White armour for the outside and front of a toy robot's right thigh. It also helps to tie the hip bracket to the thigh. Datum: leg middle at hip height, x outward, y forward, z up.

- The black thigh block reaches x 15.9 above z −45 and x 14.8 below z −47. Its front lies at y 16, and a wing reaches x 20.3 between z −64 and −76.5.
- Holes of 8.2 mm run through it along x at y 0, z −32.5 and −60. The bracket's ear, x 16.2 to 18.8, has an 8.3 mm hole at the upper one.
- The inner cover meets this one at x 0, in front of the thigh below z −48. In both holes it offers a screw seat at x 1.5 with a 5.8 mm recess, for 2.6 mm screws driven from the inside.
- The block's ribbed front must show above z −48.
- Load: 7.5 N along the leg at the upper hole.
- 100,000 a year, unpainted.

Screws come from the inner side, so the outer face can stay free of them. Two posts pass through the thigh's holes. Each is about 8.1 mm thick where it fills the hole and carries the leg's pull, then steps down to a 5.6 mm boss that enters the inner cover's recess. Their 2.1 mm pilots end 3 mm short of the outer face.

The shell is 1.8 mm thick and domed to x 23.7. Its side plate starts at x 20.8, which clears the wing by 0.5 mm. Only below z −48 does a band wrap round the front to the seam, so the ribs above stay visible. At the seam its wall stands about 7 to 9 mm ahead of the block, and only its lower wall reaches back to 1.2 mm off it. A 1.4 mm rib beside the lower post spans the gap to the block and keeps the plate from being pressed in.

White ABS gives the colour and a tough shell. It is injection moulded, and posts, rib and hollow all draw along x.

CAD program (CadQuery, mm):

```python
"""Thigh cover outer right."""

import math
import cadquery as cq

WALL = 1.8
RIB = 1.4
DRAFT = 0.7
LEAD = 0.3  # lead-in of posts and recesses
PILOT_D, BOSS_D = 2.1, 5.6
TUBE_D = 7.8
THIGH_SEAT = 1.5
THIGH_POSTS = [(0, -32.5), (0, -60)]
BLOCK_Y = 16
THIGH_COVER = [(-11, -20.5, 9), (13, -20.5, 9), (25, -46, 30), (27.5, -85.5, 3), (-14, -67, 5)]
THIGH_CAP = [(-9.5, -22, 7.5), (9, -22, 7.5), (11.5, -46, 20), (12, -72, 3), (-12.5, -65, 4)]
THIGH_X, THIGH_RIM, THIGH_BAND = 23.7, 20.8, -48
SHIN_BOX = (14.8, -105, -130.6)


def outline(corners, h, inset=0):
    """The closed wire through the clockwise (y, z, radius) corners at x = h, moved inward by inset."""
    given = [cq.Vector(y, z) for y, z, _ in corners]
    count = len(given)
    ways = [(given[(k + 1) % count] - given[k]).normalized() for k in range(count)]
    turns = [ways[k - 1].getAngle(ways[k]) for k in range(count)]
    inward = [cq.Vector(w.y, -w.x) for w in ways]
    points = [given[k] + (inward[k - 1] + inward[k]) * (inset / (1 + math.cos(turns[k]))) for k in range(count)]
    radii = [max(c[2] - inset, 0.4) for c in corners]
    runs = [r * math.tan(t / 2) for r, t in zip(radii, turns)]
    fits = [min(1, ((points[(k + 1) % count] - points[k]).Length - 0.3) / max(runs[k] + runs[(k + 1) % count], 1e-9)) for k in range(count)]
    runs = [runs[k] * min(fits[k - 1], fits[k]) for k in range(count)]
    edges, at = [], lambda p: cq.Vector(h, p.x, p.y)
    for k in range(count):
        start, end, after = points[k] - ways[k - 1] * runs[k], points[k] + ways[k] * runs[k], (k + 1) % count
        crest = points[k] + (ways[k] - ways[k - 1]).normalized() * (runs[k] * math.tan(turns[k] / 4))
        edges.append(cq.Edge.makeThreePointArc(at(start), at(crest), at(end)))
        edges.append(cq.Edge.makeLine(at(end), at(points[after] - ways[after - 1] * runs[after])))
    return cq.Wire.assembleEdges(edges)


def blend(base, cap, share):
    return [tuple(a + (b - a) * share for a, b in zip(p, q)) for p, q in zip(base, cap)]


def dome(base, cap, height, full, inset=0):
    """A loft that swells from the base outline to the cap; full: 2 is an ellipse, 5 nearly square."""
    rise, wires = height - inset, []
    lean = max(math.dist(p[:2], q[:2]) for p, q in zip(base, cap))
    curve = [(1 - math.cos(t) ** (2 / full), math.sin(t) ** (2 / full)) for t in (math.pi / 2 * (k / 400) ** 2 for k in range(393))]
    run = [0]
    for a, b in zip(curve, curve[1:]):
        run.append(run[-1] + math.hypot((b[0] - a[0]) * max(lean, rise / 2), (b[1] - a[1]) * rise))
    for k in range(11):
        share, high = curve[min(range(len(run)), key=lambda i: abs(run[i] - run[-1] * k / 10))]
        wires.append(outline(blend(base, cap, share), high * rise, inset + high * rise * math.tan(math.radians(1))))
    return cq.Workplane(obj=cq.Solid.makeLoft(wires))


def turned(profile, y, z):
    """A revolved profile of (radius, height) corners, its axis along x."""
    return (
        cq.Workplane("XY", origin=(0, y, z))
        .polyline([(h, r) for r, h in profile])
        .close()
        .revolve(360, (0, 0), (1, 0))
    )


def post(y, z, d, tip, root, draft=0.55):
    """A pin with a lead-in at its tip, widening toward its root."""
    wide = d / 2 + (root - tip) * math.tan(math.radians(draft))
    return turned([(0, tip), (d / 2 - LEAD, tip), (d / 2, tip + LEAD), (wide, root), (0, root)], y, z)


def pilot(y, z, seat, end, d=PILOT_D, draft=0.55):
    """A cored hole with a lead-in."""
    tip = d / 2 - (end - seat) * math.tan(math.radians(draft))
    return turned([(0, seat - 0.1), (d / 2 + 0.4, seat - 0.1), (d / 2, seat + 0.3), (tip, end), (0, end)], y, z)


def cover_post(y, z, seat):
    return post(y, z, BOSS_D, seat, 13).union(post(y, z, TUBE_D + 0.25, 11.5, 40))


def cover_rib(y0, y1, z):
    """Spans the gap between a cover and the block or frame inside it."""
    length = 40 - (SHIN_BOX[0] + 0.3)
    flare = 2 * length * math.tan(math.radians(0.5))
    root = cq.Plane(origin=(40, (y0 + y1) / 2, z), xDir=(0, 1, 0), normal=(-1, 0, 0))
    return cq.Workplane(root).rect(y1 - y0 + flare, RIB + flare).extrude(length, taper=0.5)


def cover_window(rim, z, radius):
    """Frees the front band on one edge: all that lies above z, between the side plates."""
    return (
        cq.Workplane("XZ", origin=(0, 40, 0))
        .polyline([(-1, z - 0.05), (rim, z + 1.2), (rim, z + 60), (-1, z + 60)])
        .close()
        .extrude(70)
        .edges(cq.selectors.NearestToPointSelector((rim, 5, z + 1.2)))
        .fillet(radius)
    )


def thigh_cover_form(inset):
    return dome(THIGH_COVER, THIGH_CAP, THIGH_X, 3.2, inset)


block_notch = (
    cq.Workplane("YZ", origin=(-1, 0, 0))
    .center((BLOCK_Y + 1.2 - 30) / 2, -50)
    .rect(BLOCK_Y + 1.2 + 30, 100)
    .extrude(THIGH_RIM + 1, taper=DRAFT)
)

cover = (
    thigh_cover_form(0)
    .cut(thigh_cover_form(WALL))
    .cut(block_notch)
    .cut(cover_window(THIGH_RIM, THIGH_BAND, 11))
)

# posts and rib end inside the wall
upper, lower = (cover_post(*at, THIGH_SEAT) for at in THIGH_POSTS)
lower = lower.union(cover_rib(-9, 12, THIGH_POSTS[1][1] + 4.2))
for feature in (upper, lower):
    cover = cover.union(feature.intersect(thigh_cover_form(WALL / 2)))

for at in THIGH_POSTS:
    cover = cover.cut(pilot(*at, THIGH_SEAT, THIGH_X - 3))

result = cover
```
